- Closes the lower front of a drone's nose and carries the obstacle radar.
- Datum: the rim of the nose shell, on the centreline. Heights are over the ground.
- Shell: 3 mm skin; the rim is about 231 mm wide and reaches down to 780. From about 900 up, an air intake opens in it at each side, so no skin lies beside the cap there. Behind the rim the shell widens. The body's lines run on forward and narrow to about 158 mm wide, 48 mm ahead of the rim. Another cap begins above 1,052.
- Radar: body 90 × 70 × 18 mm, with 3 mm ears and 4.2 mm self-tapping screws at ±55 mm, which hold the lid too and reach 10 mm into the seat. Its face centre lies 87 mm ahead of the rim at 910 high and looks 25° upward. A lid over it has a rim of 135.4 × 75.4 mm and needs 22 mm from face to radar seat.
- Radar lead: 4 mm, from behind, at 895 high.
- A badge plate, 104 × 64 × 2 mm, lies flush in front at 1,007 high.
- Rain and wind at 75 km/h. 24 a year.

The cap joins a tapering body to a tilted box, with a pocket facing forward and a hollow facing back. One formed sheet cannot do that, so I have it sintered in PA12, smoothed and painted with the shell.

The outside carries the body's lines on for 48 mm. Behind, a straight spigot 10 mm long enters the shell with 0.3 mm of play at the rim. The shell widens behind the rim, so at the spigot's end the gap has grown to about 6 mm at the sides and 8 mm below: too wide for a thin adhesive. A flared spigot would not pass the rim, so I have the gap filled from behind with epoxy paste, over the full 10 mm and all round below 900, where the shell has skin. Both faces are sanded first, as paste holds poorly on smoothed PA12. It takes about 20 g, and sets as a wedge that cannot pass the rim either. The inside is hollowed to leave a 6 mm front wall.

A snout 152 mm wide grows out of the front to hold the radar at its 25°. Its pocket is 136 × 76 mm, which leaves 8 mm of wall at each side, and 22 mm deep. In its floor, two 3.3 mm holes, 14 mm deep, take self-tapping screws. The snout stays solid behind them; it costs some weight but gives the screws a firm hold.

A 14 mm hole leads the cable in from behind. The pocket leans back: without a drain, rain that creeps past the lid can stand 9 mm deep at the radar's foot. So a 5 mm hole runs plumb down from the middle of the pocket's lowest corner, through the 15 mm of snout below. The badge has a recess 2 mm deep, with 0.5 mm of play per side.

The part in FreeCAD (millimetres):

```python
"""Face cap. Forward is -y, the rim of the nose shell lies at y = -1092, and z is the height over the ground."""

import math

import FreeCAD as App
import Part
from FreeCAD import Vector

WEB_Y = 495
SKIN = 3
SIDE_X = 452
CAP_Y = -1092
NOSE_Y = -1140
CAP_SPLIT = 1052
CROWN = (150, 1248)
FLANK = ((425, 1155), (SIDE_X, 1050), (SIDE_X, 682), (375, 640), (150, 628))
WAIST_X, WAIST_Y = 283, 710
WAIST = ((WAIST_X, 1062), (WAIST_X, 715), (228, 648), (108, 634))
HULL = [(-1160, (35, 1168), (70, 1167), (126, 1146), (62, 1106), (62, 900), (54, 852), (25, 848)),
        (-1095, (50, 1177), (105, 1174), (180, 1143), (118, 1098), (118, 868), (98, 782), (45, 776)),
        (-980, (70, 1191), (160, 1183), (250, 1139), (172, 1092), (164, 820), (120, 722), (55, 715)),
        (-840, (95, 1209), (215, 1197), (320, 1137), (234, 1084), (212, 775), (140, 681), (70, 673)),
        (-WAIST_Y, (125, 1228), (265, 1212), (362, 1139), *WAIST),
        (-WEB_Y, CROWN, (350, 1228), *FLANK), (0, CROWN, (380, 1225), *FLANK), (WEB_Y, CROWN, (330, 1230), *FLANK),
        (WAIST_Y, (125, 1218), (235, 1204), (275, 1145), *WAIST),
        (880, (105, 1150), (205, 1138), (248, 1085), (270, 995), (270, 730), (220, 658), (100, 648)),
        (960, (80, 1070), (160, 1060), (195, 1015), (210, 940), (210, 775), (175, 715), (80, 705))]
HULL_BLEND = (0, 45, 70, 70, 35, 30, 465, 30, 35, 45, 0)     # how far each row's crease is eased, fore and aft
HULL_EASE = ((0.45, 0.45), (0.25, 0.2), (0.5, 0.4), (0.3, 0.2), (0.15, 0.04), (0.35, 0.2), (0.25, 0.3), (0.4, 0.4))
FACE_ROOM = ([(-1134, (74, 1060), (72, 850)), (-1075, (112, 1060), (98, 790))], (0, 0), ((0.1, 0.1), (0.1, 0.2), (0.2, 0.2)))
RADAR_FACE = ((-1158, 955), (-1200, 866))                    # (y, z) of its top and bottom edge
FACE_PLATE = (104, 64, 1007)


def corners_at(rows, blend, y):
    """A section's corners all round: straight from row to row, eased where a row makes a crease."""
    def straight(k, at):
        a, b = rows[k], rows[k + 1]
        t = (at - a[0]) / (b[0] - a[0])
        return [Vector(p[0], a[0], p[1]) + Vector(q[0] - p[0], b[0] - a[0], q[1] - p[1]) * t for p, q in zip(a[1:], b[1:])]

    half = straight(min(max(sum(r[0] <= y for r in rows) - 1, 0), len(rows) - 2), y)
    for k, reach in enumerate(blend):
        if abs(y - rows[k][0]) < reach:
            t = (y - rows[k][0] + reach) / (2 * reach)
            half = [p * (1 - t) ** 2 + q * (2 * t * (1 - t)) + r * t ** 2
                    for p, q, r in zip(straight(k - 1, rows[k][0] - reach), straight(k, rows[k][0]), straight(k, rows[k][0] + reach))]
    return half + [Vector(-p.x, p.y, p.z) for p in reversed(half)]


def rounds_at(rows, blend, ease, y, wall):
    """Five points on each rounded corner of a section, moved in by wall, square to the surface."""
    def arcs(at):
        c = corners_at(rows, blend, at)
        back = [e[1] for e in ease[:-1]] + [e[0] for e in ease[:0:-1]]
        out = []
        for k, q in enumerate(c):
            p, r = q + (c[k - 1] - q) * back[k], q + (c[(k + 1) % len(c)] - q) * back[-1 - k]
            out.append([(p * (1 - t) ** 2 + q * (2 * t * (1 - t)) + r * t ** 2, (q - p) * (1 - t) + (r - q) * t) for t in (0, 0.25, 0.5, 0.75, 1)])
        return out

    def moved(here, next_to):
        outward = Vector(-here[1].z, 0, here[1].x).normalize()
        return here[0] - outward * (wall * math.hypot(1, (next_to[0] - here[0]).dot(outward) / 0.01))

    return [[moved(a, b) for a, b in zip(*pair)] for pair in zip(arcs(y), arcs(y + 0.01))]


def section_at(rows, blend, ease, y, wall=0.0):
    rounds = rounds_at(rows, blend, ease, y, wall)
    edges = []
    for k, points in enumerate(rounds):
        edges.append(Part.LineSegment(rounds[k - 1][-1], points[0]).toShape())
        curve = Part.BSplineCurve()
        curve.interpolate(Points=points, Parameters=[0.0, 1.0, 2.0, 3.0, 4.0])
        edges.append(curve.toShape())
    return Part.Wire(edges)


def lofted(rows, blend, ease, y0, y1, count):
    """The body of these rows from y0 to y1, lofted in count equal steps."""
    sections = [section_at(rows, blend, ease, y0 + (y1 - y0) * k / count) for k in range(count + 1)]
    return Part.makeLoft(sections, True, False, False, 8)


def outline(rows, blend, ease, y, wall, length):
    """A section, drawn straight aft."""
    return Part.Face(section_at(rows, blend, ease, y, wall)).extrude(Vector(0, length, 0))


(y0, z0), (y1, z1) = RADAR_FACE
width, height, middle = FACE_PLATE
RADAR = App.Placement(Vector(0, (y0 + y1) / 2, (z0 + z1) / 2),
                      App.Rotation(Vector(1, 0, 0), math.degrees(math.atan2(z0 - z1, y0 - y1))))
RADAR_SCREWS = [(-55, 0), (55, 0)]
RADAR_DEPTH = 22


def nose_tip():
    """The hull ahead of the shell, with a spigot that enters it."""
    tip = lofted(HULL, HULL_BLEND, HULL_EASE, NOSE_Y, CAP_Y, 4)
    spigot = outline(HULL, HULL_BLEND, HULL_EASE, CAP_Y, SKIN + 0.3, 10)      # the shell widens behind its rim: epoxy paste fills the gap
    return tip.fuse(spigot).removeSplitter()


cap = nose_tip()
cap = cap.cut(Part.makeBox(400, 100, 200, Vector(-200, NOSE_Y - 20, CAP_SPLIT)))
cap = cap.cut(lofted(*FACE_ROOM, FACE_ROOM[0][0][0], FACE_ROOM[0][-1][0], 1))

profile = [(y0, z0), (y1, z1), (y1 + 12, z1 - 8), (-1118, 822), (-1118, z0 + 16), (y0, z0)]
snout = Part.Face(Part.makePolygon([Vector(-76, y, z) for y, z in profile])).extrude(Vector(152, 0, 0))
cap = cap.fuse(snout).removeSplitter()

pocket = Part.makeBox(136, 76, RADAR_DEPTH, Vector(-68, -38, -RADAR_DEPTH))
cap = cap.cut(pocket.transformed(RADAR.toMatrix()))
inward = RADAR.Rotation.multVec(Vector(0, 0, -1))
for x, y in RADAR_SCREWS:
    cap = cap.cut(Part.makeCylinder(3.3 / 2, 14, RADAR.multVec(Vector(x, y, -RADAR_DEPTH)), inward))
cap = cap.cut(Part.makeCylinder(14 / 2, 62, Vector(0, -1110, 895), Vector(0, -1, 0)))
foot = RADAR.multVec(Vector(0, -38, -RADAR_DEPTH))           # the pocket's lowest corner, which drains through the snout
cap = cap.cut(Part.makeCylinder(5 / 2, 25, Vector(0, foot.y - 2, foot.z + 3), Vector(0, 0, -1)))
cap = cap.cut(Part.makeBox(width + 1, 4, height + 1, Vector(-(width + 1) / 2, NOSE_Y - 2, middle - (height + 1) / 2)))

result = cap.removeSplitter()
Part.show(result)
```
